A filled transformer of 9.98 t is lifted by four points near the top of its long sides; the worst placed carries 38 kN upward. Slings up to 35 mm thick are looped on from below and must not slip off while slack, and each point must also take a lashing that ties the unit down on a truck. Take the tank wall and the underside of its rim as datums. A pad 100 mm wide brings the mounting face to 12 mm from the wall and is free for 220 mm down from the rim, below which a sign begins. The rim stands 65 mm out from the wall, and the lifting point may be fixed to its underside as well. We need 600 a year for outdoor use.

The sling pulls up, so the mouth opens downward and the load rests on its roof. The whole shape is flat, and I plasma-cut it from 35 mm S235 plate, a thickness that also gives the sling a broad seat. Left square, the roof's two long edges would cut a loaded sling, so I have the mouth's edges ground to a radius of 10 mm, from the foot round the roof to the end of the lip.

The mouth is 38 mm wide, with 18 mm corners that make its roof almost round. A lip hangs 52 mm below the roof and keeps the sling from slipping outward. It does not hold up a slack sling, which falls out once it has dropped 52 mm. So the lifting instructions call for a cord through the tie-down hole and under the sling, which holds it up until it is taut.

At the mouth's inner side, 76 mm of steel lie above it. The sling's centre lies 19 mm beyond the mouth's inner side, so bending there is 38,000 × 19/(35 × 76²/6) = 21 MPa, and shear 38,000/(35 × 76) = 14 MPa. The rounded edges leave a section modulus of 31,700 mm³ and an area of 2617 mm² there, which makes them 23 and 15 MPa. That leaves ample room for jerks and slanting slings.

The back is 203 mm long, which spreads the tilting moment over the pad and ends 17 mm above the sign. The tie-down hole is 30 mm, drilled. A horn rises outside the rim, 15 mm clear of its edge.

The rim reaches 65 mm from the wall. If the mouth began 45 mm from the wall, the rim's edge would stand up to 20 mm in the way of a taut sling and damage it. So the mouth begins at 75 mm, which leaves at least 8 mm between sling and rim. Bending at the pad is 38,000 × 82/(35 × 203²/6) = 13 MPa. The slings must hang from a spreader, since one that slants toward the tank would still meet the rim.

On the cover, a steel outrigger passes beside each of the two hooks at the high-voltage end, and would press 10 mm into a 35 mm sling. I ask the outriggers' designer to move both 30 mm toward the middle of the tank's length, which leaves 14 mm. Until they are moved, they must be unbolted for each lift.

The model, in CadQuery:

```python
"""Lifting hook. Its origin lies on the wall under the rim, which the horn clears."""

import cadquery as cq

RIM_OUT = 65
HOOK_T = 35
HOOK_OUT = 145
HOOK_DROP = 203
HOOK_HORN = 34
HOOK_HOLE = 30
HOOK_PAD = (100, 266, 12)
SIDE = cq.Plane(origin=(0, 0, 0), xDir=(0, 0, 1), normal=(-1, 0, 0))  # sketches in a wall's frame: (outward, up)

back, horn, throat, tip = HOOK_PAD[2], RIM_OUT + 15, -76, -128
# a third number rounds that corner
jaw = [(60, -HOOK_DROP), (75, throat, 18), (113, throat, 18), (113, tip), (HOOK_OUT, tip, 12)]  # the mouth lies outside the rim
points = [(back, -HOOK_DROP), *jaw, (HOOK_OUT, HOOK_HORN, 12), (horn, HOOK_HORN, 6), (horn, 0, 6), (back, 0)]

result = (
    cq.Workplane(SIDE)
    .polyline([p[:2] for p in points])
    .close()
    .moveTo(108, -28)
    .circle(HOOK_HOLE / 2)
    .extrude(HOOK_T / 2, both=True)
)
for out, up, radius in (p for p in points if len(p) == 3):
    result = result.edges("|X").edges(cq.selectors.NearestToPointSelector((0, up, out))).fillet(radius)

# the mouth's edges, round which a loaded sling bends; the rounding runs on from the roof down both sides
result = result.faces(cq.selectors.NearestToPointSelector((0, throat, 94))).edges("|Z").fillet(10)
# a bevel of 6 on the lip's inner corner
bevel = cq.Workplane(SIDE).polyline([(112, tip + 7), (120, tip - 1), (112, tip - 1)]).close().extrude(HOOK_T, both=True)
result = result.cut(bevel)
```
